Last link of a toy scorpion's tail, with the sting. Datum: the joint's pivot in the link before it; forward is towards the head.

That link's end face lies 2.7 mm ahead of the pivot and is about 4.6 mm high and 5.5 mm wide. Inside is a round cup of 4.0 mm, with flat walls 2.4 mm apart above and below the pivot. From it a slot opens forward. It is 2.5 mm wide at the pivot and flares, so that its sides stop a bar of that width at 10° of sway each way. It also allows 7° of nod, all of it upward from where the sting's weight lays it. Cup and slot follow the tail, which at rest still rises forward at 20° here. The link before is closed round the joint afterwards.

From there the tail runs forward and curves down, with the sting's end about 30 mm ahead of the pivot and 12 mm below it. It hangs loose and carries only its own weight, but children will pull at it. The toy must pass EN 71-1, so no sharp point. Tinted, see-through; 300,000 a year.

One PC moulding makes the slender link, its joint and the sting. It parts in the middle plane, where the whole outline lies.

The joint is a 5 mm ball with 0.15 mm of play. Two flats, 3.4 mm apart, keep it from twisting in the cup. The neck is 3.4 mm wide and 3.4 mm high, and grows by 0.3 mm each way at its root. The ball is large enough to cover the corners of the neck's end, which lie 4.8 mm apart. The link starts 5.6 mm thick, to take in the neck's root. So thick, it needs a long hold in the mould against sinks and voids.

That neck sets the strength. A child easily pulls with 10 N. Up or down at the sting, 27 mm away, that gives 10 × 27 / (3.4³ / 6) = 41 MPa, which leaves something for a sideways pull, as that also twists it. A neck to suit the slot in the brief, 2.5 mm wide and 2.1 mm high, has a section modulus of only 2.5 × 2.1² / 6 = 1.84 mm³. There 4 N would already give 59 MPa, and a harder pull would bend it. The sting runs into the link's end at its full height of 2.9 mm, 14 mm from its own end: 10 × 14 / (3.3 × 2.9² / 6) = 30 MPa. Narrowed to 2.1 mm there, it would see 58 MPa.

This ball and neck don't go into the cup and slot that the link before has now. Its designer is asked for a cup of 5.3 mm, with flat walls 3.7 mm apart, and a slot 3.4 mm wide at the pivot, for the same sway and nod. The neck also levers on the edge of its slot, with 10 × 30 / 2.7 = 111 N. The link before is made of two halves, so each half of the wall there takes 56 N, about 1.35 mm from its side. At 1.1 mm thick, as now, and 2.7 mm long, it would see 139 MPa; at 2 mm it sees 56 × 1.35 / (2.7 × 2² / 6) = 42 MPa. Round a slot that is then 3.7 mm high and 4.4 mm wide at its mouth, that link's end needs about 7.7 mm of height and 8.4 mm of width, and this too is asked of its designer. The tail's other necks must be checked for the same pull.

The sting is at most 3.4 mm wide, with an open eye that keeps it light and its walls thin. Its end is rounded, not pointed.

CAD program (build123d, mm):

```python
"""Stinger. The slender fifth section and the open sting, in one piece.

Drawn where it sits on the scorpion: z is up, the head points to -y, and the joint's pivot lies at about (0, 40, 65).
"""

import functools
import math
from build123d import *

SIDES = (1, -1)  # left, right
DRAFT = 1
PLAY = 0.15  # in the tail's loose joints
TAIL_JOINTS = [(30, 23.7, 0), (47.8, 27.9, 35), (57.2, 40.2, 80), (52.4, 56.3, 127), (37, 66, 165), (23.6, 67.4, 183)]
TAIL_SIZES = [((10.8, 13.6), (9, 13)), ((8.8, 13), (7.2, 12.6)), ((7.4, 11.6), (5.8, 9)), ((5.9, 8.8), (4.9, 6.1)), ((5.6, 5.6), (4.2, 4.4))]
TAIL_GAP = 0.5
TAIL_BEVEL = 2.3
PIVOT_IN = 3.2
KNUCKLES = [(5.2, 3.6, 3.2), (5, 3.2, 3.1), (4.4, 2.7, 2.8), (5, 3.4, 3.4)]  # ball, across its flats, neck's width
END_WALL, NECK_FLARE = 2.5, 0.3  # where a section's hollow begins; how far a neck widens each way at its root
ROOT_PIVOT = (27.2, 24.2)
ROOT_W = 4.2
ROOT_PIN_D = 2.2
CHEEK_T = 1.7
SHELF_HALF = ROOT_W / 2 + PLAY + CHEEK_T
STINGER_W = 3.4
STINGER_BACK = [(23, 68.9), (19.4, 69.4), (15, 69.6), (11.8, 67.8), (9.4, 64), (8.3, 59.4), (8.7, 55.8), (9.7, 53.2)]
STINGER_BELLY = [(10.5, 53.2), (11.8, 56.2), (14.2, 60.1), (18.2, 63.7), (23, 66)]
STINGER_EYE = [[(20.4, 68), (15.6, 68.3), (12.6, 66.7), (10.4, 63), (9.7, 58.6)], [(11.7, 58.6), (15.6, 63.4), (20.6, 66.3)]]


def polar(r, angle):
    return Vector(r * math.cos(math.radians(angle)), r * math.sin(math.radians(angle)))


def across(x, y, z, side=1):
    """A plane whose z runs across the body, outward on that side."""
    return Plane((side * x, y, z), x_dir=(0, 1, 0), z_dir=(side, 0, 0))


@functools.cache
def spine(k):
    (y0, z0, a0), (y1, z1, a1) = TAIL_JOINTS[k:k + 2]
    ways = [(0, *tuple(polar(1, a))[:2]) for a in (a0, a1)]
    return Edge.make_spline([Vector(0, y0, z0), Vector(0, y1, z1)], [Vector(w) for w in ways])


def station(k, s):
    """The plane across section k, s from its start (negative: from its end); x is across, z along the tail."""
    t = (s / spine(k).length) % 1
    return Plane(spine(k) @ t, x_dir=(1, 0, 0), z_dir=spine(k) % t)


def tail_size(k, s):
    t = min(max((s % spine(k).length - TAIL_BEVEL) / (spine(k).length - 2 * TAIL_BEVEL), 0), 1)
    return [a + (b - a) * t for a, b in zip(*TAIL_SIZES[k])]


def octagon(plane, height, width, side=0.4, back=0.42):
    h, w = height / 2, width / 2
    with BuildSketch(plane) as section:
        quarter = [(w, side * h), (back * w, h)]
        upper = quarter + [(-x, y) for x, y in quarter[::-1]]
        Polygon(*upper, *[(-x, -y) for x, y in upper], align=None)
    return section.sketch


def end_size(height, width):
    return max(0.86 * height, min(5.3, 0.94 * height)), max(0.5 * width, min(5.5, 0.92 * width))


@functools.cache
def tail_body(k):
    length = spine(k).length
    places = [TAIL_BEVEL + (length - 2 * TAIL_BEVEL) * i / 3 for i in range(4)]
    sections = [octagon(station(k, s), *tail_size(k, s)) for s in places]
    with BuildPart() as body:
        loft(sections)
        for s, full in ((TAIL_GAP, sections[0]), (-TAIL_GAP, sections[-1])):
            plane = station(k, s) if k or s < 0 else Plane((0, TAIL_JOINTS[0][0] + TAIL_GAP, TAIL_JOINTS[0][1]), x_dir=(1, 0, 0), z_dir=(0, 1, 0))
            loft([octagon(plane, *end_size(*tail_size(k, s)), 0.62, 0.7), full], ruled=True)
    return body.part


def pivot(k):
    """The frame of the joint in the far end of section k: the next section nods about its x and sways about its y."""
    return station(k, -PIVOT_IN)


def neck(k, more=0.0):
    """The bar with which section k reaches back into the one before it, or into the body. The stinger's ends just inside its own solid section."""
    with BuildPart() as bar:
        if k:
            _, high, wide = KNUCKLES[k - 1]
            face, lift = PIVOT_IN + TAIL_GAP, NECK_FLARE * (k == len(KNUCKLES))  # the solid stinger's also grows in height
            planes = [*(pivot(k - 1).offset(u) for u in (0, face - 0.4, face + 0.1)), station(k, END_WALL + 1)]
            for plane, wider, higher in zip(planes, (0, 0, NECK_FLARE, NECK_FLARE), (0, 0, lift, 0)):
                with BuildSketch(plane):
                    Rectangle(wide + 2 * (wider + more), high + 2 * (higher + more))
            loft(ruled=True)
        else:
            with BuildSketch(Plane.YZ) as side:
                with Locations(ROOT_PIVOT):
                    Circle(ROOT_W / 2 + more)
                    Rectangle(TAIL_JOINTS[0][0] + END_WALL + 1 - ROOT_PIVOT[0], ROOT_W + 2 * more, align=(Align.MIN, Align.CENTER))
            for s in SIDES:
                extrude(side.sketch, amount=s * (ROOT_W / 2 + more), taper=DRAFT)
        split(bisect_by=station(k, END_WALL + 0.15 if k < len(KNUCKLES) else 2 * TAIL_GAP), keep=Keep.BOTTOM)
    return bar.part


def tongue(k):
    """The neck with its ball, whose two flats keep the section from twisting round; at the root, with two pins."""
    with BuildPart() as part:
        if k:
            ball_d, high, _ = KNUCKLES[k - 1]
            with Locations(pivot(k - 1)):
                Sphere(ball_d / 2, rotation=(90, 0, 90))
                Box(2 * ball_d, high, 2 * ball_d, mode=Mode.INTERSECT)
        else:
            with Locations(across(0, *ROOT_PIVOT)):
                Cylinder(ROOT_PIN_D / 2, 2 * SHELF_HALF - 0.2)
        add(neck(k))
    return part.part


root = TAIL_JOINTS[-1][0] + 1
with BuildPart() as sting:
    with BuildSketch(Plane.YZ) as outline:
        with BuildLine():
            back, belly = Spline(*STINGER_BACK), Spline(*STINGER_BELLY)
            RadiusArc(back @ 1, belly @ 0, -0.42)
            Polyline(belly @ 1, (root, STINGER_BELLY[-1][1]), (root, STINGER_BACK[0][1]), back @ 0)  # at full height into the link
        make_face()
        with BuildSketch(mode=Mode.SUBTRACT) as eye:
            with BuildLine():
                over, under = (Spline(*points) for points in STINGER_EYE)
                Line(over @ 1, under @ 0)
                Line(under @ 1, over @ 0)
            make_face()
            fillet(eye.vertices(), 0.5)
    extrude(amount=STINGER_W, both=True)
    # seen from the front it swells, then closes to a blunt point
    with BuildSketch(Plane.XZ):
        with Locations((0, 65)):
            Ellipse(STINGER_W / 2, 12.6)
    extrude(amount=40, both=True, mode=Mode.INTERSECT)
with BuildPart() as stinger:
    add(tail_body(4))
    add(sting.part)
    add(tongue(4))

result = stinger.part
```
